One sheet of the stator core in a brushless motor whose magnets circle outside it. Radii count from the motor's axis, in mm.
- A core is about 10 long; 1,500 cores a year.
- Inside: glued on a tube of 33.54 diameter, which has a round keyway 3 across, centred at radius 17.4. The keyway must fix the core's angle.
- Outside: magnet faces at radius 26.25, turning.
- Winding: 24 coils, one to a tooth, over 0.15 of insulation. Each coil side is 0.92 thick from radius 18.9 and 1.34 thick from 22.6 to 24.7. The 0.45 wire is laid in from outside.
- Field: up to 300 Hz, with about 40 µWb through each tooth before the coil's own current adds to it.

At 300 Hz the core needs thin sheet, so I take 0.35 electrical steel: 29 sheets make 10.15. The quantity pays for a progressive die, and bonding varnish on the strip lets the stack be baked into one block without rivets or welds.

The tooth should be as wide as the coils allow. At radius 18.9, half the slot leaves 18.9 x tan 7.5° - 1.4 = 1.09 beside a 2.8 tooth, and insulation plus coil take 1.07. So 2.8 it is, at 40 µWb / (2.8 x 10.15 mm²) = 1.4 T. The back iron is 1.7, more than the half tooth whose flux it carries.

Tips 4.4 wide gather the magnets' flux and leave a slot mouth of about 2.4 for the wire. The rim at 51.8 leaves a 0.35 air gap. A half-round tab on the 33.6 bore enters the keyway with 0.075 of play all round.

CAD program (CadQuery, mm):

```python
"""Lamination."""

import math
import cadquery as cq

MOTOR_D = 58
RING_WALL = 1.2
RING_BORE = MOTOR_D - 2 * RING_WALL
MAGNET_T = 1.5
GLUE_LINE = 0.05  # behind and beside each magnet
MAGNET_R = RING_BORE / 2 - GLUE_LINE
AIR_GAP = 0.35
SLOTS = 24
SLOT_PITCH = 360 / SLOTS
SHEET_T = 0.35
CORE_D = 2 * (MAGNET_R - MAGNET_T - AIR_GAP)
CORE_BORE = 33.6
TOOTH_ROOT, TOOTH_NECK = 18.5, 25.2  # along a tooth, from the axis
TOOTH_W, TIP_W = 2.8, 4.4  # short, wide teeth with small tips carry the flux of the peak current
SLOT_CORNER = 0.3
KEY_D = 3
KEY_R = 17.4
KEY_PLAY = 0.15


def polar(radius, angle):
    return radius * math.cos(math.radians(angle)), radius * math.sin(math.radians(angle))


def slot_corners():
    """Corners (x, y) of the slot that lies on +x, between two teeth; it runs out past the core's rim."""
    flank = [(TOOTH_ROOT, TOOTH_W / 2), (TOOTH_NECK, TOOTH_W / 2),
             (TOOTH_NECK, TIP_W / 2), (CORE_D / 2 + 0.5, TIP_W / 2)]
    cos, sin = polar(1, SLOT_PITCH / 2)
    upper = [(along * cos + across * sin, along * sin - across * cos) for along, across in flank]
    return [(x, -y) for x, y in upper] + upper[::-1]


slot = (
    cq.Workplane("XY")
    .polyline(slot_corners())
    .close()
    .extrude(SHEET_T)
    .edges("|Z")
    .fillet(SLOT_CORNER)
)

key_r = (KEY_D - KEY_PLAY) / 2
key = (
    cq.Workplane("XY")
    .moveTo(KEY_R, key_r)
    .threePointArc((KEY_R - key_r, 0), (KEY_R, -key_r))
    .close()
    .extrude(SHEET_T)
)

lamination = (
    cq.Workplane("XY")
    .circle(CORE_D / 2)
    .circle(CORE_BORE / 2)
    .extrude(SHEET_T)
    .polarArray(0, 0, 360, SLOTS)
    .cutEach(lambda loc: slot.val().moved(loc))
    .union(key)
)

result = lamination
```
